- Closes the service opening in the back of a robot's skirt, through which technicians reach battery and fuses.
- Heights are from the floor, depths from the skirt's vertical axis.
- Opening: 264 wide x 350 mm high, centred at 305 mm.
- Skirt surface at the back: depth 268 mm at height 110, 258 at 230, 245 at 350, 227 at 470, 203 at 590. It also curves round sideways: half widths there are 264, 257, 247, 231 and 208 mm, on superellipses of exponent 3 to 2.5.
- Four M4 threaded inserts in the skirt's 4 mm nylon wall, 286 mm apart across and 320 mm in height, about the opening's centre.
- A charge socket's flange begins at 547 mm.
- No load but hands, knocks from chairs and daily wiping.
- 120 a year, in the skirt's white.

The cover lies on a surface that curves both ways, so a flat sheet would gape. An injection tool this large is hard to justify for 120 a year. I thermoform it from 4 mm ABS over one simple tool, which leaves a wall of about 2.9 mm. The shape is shallow and draws straight off backward.

It lies over the skirt and not in the opening, so no gap has to be matched between two plastic parts that both vary. At 310 x 396 mm it laps the opening by 23 mm all round. The top edge ends at 503 mm, clear of the charge socket. The cover stands 3 mm proud of the skirt, where square corners and sharp edges would catch cloths and fingers, so its corners are rounded to 10 mm and its outer edges to 0.5 mm.

Four 7 mm holes are drilled in a jig after forming, square to the local surface, so that the screws' washers sit flat. They lie in the side laps, 12 mm from the edge. The skirt's nylon grows by about 0.6% as it takes up moisture, and ABS hardly at all. That shifts each insert, 215 mm from the middle, by 1.3 mm. A plain 4.5 mm hole would leave its M4 screw only 0.25 mm; 7 mm leaves it 1.5 mm. Washers 12 mm across bridge the holes, and the screws are only nipped up, as the inserts don't bear on the cover. Paint finishes it.

CAD program (CadQuery, mm):

```python
"""Hatch."""

import math
import cadquery as cq

SIDES = (1, -1)
GLUE = 0.1  # gap between cover and skirt; nothing is glued here
SKIRT_ROWS = [(-10, 265, -272, 272, 3.1), (110, 264, -268, 268, 3), (230, 257, -258, 258, 2.8), (350, 247, -245, 245, 2.7), (470, 231, -227, 227, 2.6),
              (590, 208, -203, 203, 2.5), (710, 182, -175, 175, 2.4), (830, 152, -142, 142, 2.3), (950, 117, -104, 104, 2.3)]
HATCH_Z = 305
HATCH_SIZE = (310, 396)
HATCH_SCREWS = (286, 320)
HATCH_WALL = 2.9
HATCH_CORNER, HATCH_EDGE = 10, 0.5  # radii, as the cover stands proud of the skirt
HATCH_HOLE = 7  # for M4 under washers 12 across: the inserts shift by 1.3 as the skirt takes up moisture


def polar(r, angle, x=0, y=0):
    return x + r * math.cos(math.radians(angle)), y + r * math.sin(math.radians(angle))


def loop(points):
    edge = cq.Edge.makeSpline([cq.Vector(p) for p in points], periodic=True, parameters=list(range(len(points) + 1)))
    return cq.Wire.assembleEdges([edge])


def oval(half, front, back, full, count=32):
    """Points round a superellipse."""
    ways = [polar(1, 360 * k / count + 90) for k in range(count)]
    reach = [(abs(c) ** full + abs(s) ** full) ** (-1 / full) for c, s in ways]
    return [(half * c * r, (front + back) / 2 + (back - front) / 2 * s * r) for (c, s), r in zip(ways, reach)]


def slice_at(at, half, front, back, full):
    return loop([(x, y, at) for x, y in oval(half, front, back, full)])


def lofted(rows):
    return cq.Solid.makeLoft([slice_at(*row) for row in rows])


def skin_of(body):
    return max((f for f in body.Faces() if f.geomType() == "BSPLINE"), key=lambda f: f.Area())


def parallel(body, by, rings=16, count=48):
    """A loft that lies everywhere so far outside the given one; inside it, if negative."""
    skin, wires = skin_of(body), []
    u0, u1, v0, v1 = skin._uvBounds()
    for j in range(rings + 1):
        points = []
        for k in range(count):
            normal, point = skin.normalAt(u0 + (u1 - u0) * k / count, v0 + (v1 - v0) * j / rings)
            shift = normal.normalized() * by
            if j in (0, rings):  # the ends stay flat
                shift = cq.Vector(shift.x, shift.y, 0)
            points.append(point + shift)
        wires.append(loop(points))
    return cq.Solid.makeLoft(wires)


skirt = lofted(SKIRT_ROWS)


def on_skirt(x, z):
    """The plane that touches the skirt's back; its z points outward."""
    line = cq.Edge.makeLine(cq.Vector(x, 0, z), cq.Vector(x, 400, z)).intersect(skirt)
    point = max((v.Center() for v in line.Vertices()), key=lambda p: p.y)
    normal = skin_of(skirt).normalAt(point)
    return cq.Plane(origin=point, xDir=cq.Vector(0, 0, 1).cross(normal), normal=normal)


def hatch_seats():
    return [on_skirt(a * HATCH_SCREWS[0] / 2, HATCH_Z + b * HATCH_SCREWS[1] / 2) for a in SIDES for b in SIDES]


outside, inside = parallel(skirt, HATCH_WALL + GLUE), parallel(skirt, GLUE)
hatch = (
    cq.Workplane("XZ", origin=(0, 0, HATCH_Z))
    .rect(*HATCH_SIZE)
    .extrude(-300)
    .edges("|Y")
    .fillet(HATCH_CORNER)
    .intersect(cq.Workplane(obj=outside))
)
# The outer edges all round, without the loft's seam down the middle
hatch = (
    hatch.edges()
    .filter(lambda e: e.Center().y > 150 and math.hypot(e.Center().x, e.Center().z - HATCH_Z) > 100)
    .fillet(HATCH_EDGE)
    .cut(cq.Workplane(obj=inside))
)
for seat in hatch_seats():
    hatch = hatch.cut(cq.Workplane(seat).circle(HATCH_HOLE / 2).extrude(2 * HATCH_WALL, both=True))

result = hatch
```
